A 16 mm lead screw drives the carriage of an antenna positioner through a flanged bronze nut, and this part joins that nut to the carriage plate. Measured from the screw's axis and the nut's flange face, the nut has a 22 mm spigot 6 long and M5 clearance holes 21 mm to either side; the plate's underside lies 16 mm above the axis, with a pocket 65 wide, 124.2 long and 4 deep with 5.5 mm corner radii, centred over the screw and starting 0.1 mm in front of the flange face, and 6.6 mm holes on the centre line 50 and 110 mm behind the flange face. At both ends of travel the part runs against a 15 mm rubber buffer centred 25 mm below the axis, with up to 600 N, and midway along its underside it carries an adjustable M8 bolt that trips sensors on the bed's floor, 63 mm below the axis; the room is dry, and 20 are needed a year.

The thrust should go from nut to plate without loading the screws in shear. A block milled from 6061-T6 does that: 64 × 124 mm, its top 4 mm let into the pocket, so the pocket's ends take the push. Sideways the plate's screw holes leave it 0.3 mm each way to find its place on the screw.

The block reaches 34 mm below the axis, because the buffer's lower edge lies at 32.5 mm. At the buffer, 600 N × 25 mm = 15 N m tries to tilt it. About the rear edge, the farther M6 screw holds that with 15 / 0.074 = 200 N.

The 18 mm bore clears the screw by 1 mm all round, and a 22 mm seat, 7 deep, centres the nut. The M6 threads open into the bore. The screws must therefore enter only 8 of the 11 mm there. An M8 thread in the underside takes the sensor bolt.

The part in CadQuery (millimetres):

```python
"""Nut block."""

import cadquery as cq

PITCH = {2: 0.4, 3: 0.5, 4: 0.7, 5: 0.8, 6: 1, 8: 1.25, 10: 1.5}
LEAD_IN = 0.5

BLOCK_H = 28
BED_Z = 8
SEAT_H = 60
RAIL_Z = BED_Z + SEAT_H
SCREW_Z = 80
NUT_SPIGOT = (22, 6)
NUT_HOLES = [(-21, 0), (21, 0)]
NUT_BLOCK_L = 124
NUT_BLOCK_W = 64
NUT_BLOCK_DOWN = 34
NUT_BLOCK_R = 5.5
NUT_BLOCK_BORE = 18
NUT_BLOCK_LET_IN = 4
NUT_BLOCK_HOLES = [(0, 50), (0, 110)]  # behind its front face
CARRIAGE_Z = RAIL_Z + BLOCK_H


def tapped(places, m, depth):
    """A blind thread, with three pitches of core hole under it."""
    return places.cboreHole(m - PITCH[m], m, depth, depth + 3 * PITCH[m])


THREAD_DEPTH = {"rail": 12, "sensor": 6.5, "bed end": 15, "bed side": 11.5, "mount": 10, "cover": 8, "nut": 12, "flag": 12, "buffer": 11, "neck": 14,
                "base": 20, "case": 11, "lid": 8, "motor": 9, "table": 21}
NUT_BLOCK_TOP = CARRIAGE_Z + NUT_BLOCK_LET_IN - SCREW_Z

carrier = (
    cq.Workplane("XY", origin=(0, 0, -NUT_BLOCK_DOWN))
    .box(NUT_BLOCK_W, NUT_BLOCK_L, NUT_BLOCK_DOWN + NUT_BLOCK_TOP, centered=(True, False, False))
    .edges("|Z")
    .fillet(NUT_BLOCK_R)
)
carrier = (
    carrier.faces("<Y")
    .workplane(origin=(0, 0, 0))
    .cboreHole(NUT_BLOCK_BORE, NUT_SPIGOT[0], NUT_SPIGOT[1] + 1)
    .faces("<Y")
    .edges("%CIRCLE")
    .chamfer(LEAD_IN)
)
carrier = tapped(
    carrier.faces("<Y").workplane(origin=(0, 0, 0)).pushPoints(NUT_HOLES),
    5,
    THREAD_DEPTH["nut"],
)
carrier = (
    carrier.faces(">Z")
    .workplane(origin=(0, 0, NUT_BLOCK_TOP))
    .pushPoints(NUT_BLOCK_HOLES)
    .hole(6, NUT_BLOCK_TOP)
)
carrier = tapped(
    carrier.faces("<Z").workplane(origin=(0, NUT_BLOCK_L / 2, -NUT_BLOCK_DOWN)),
    8,
    THREAD_DEPTH["flag"],
)

result = carrier
```
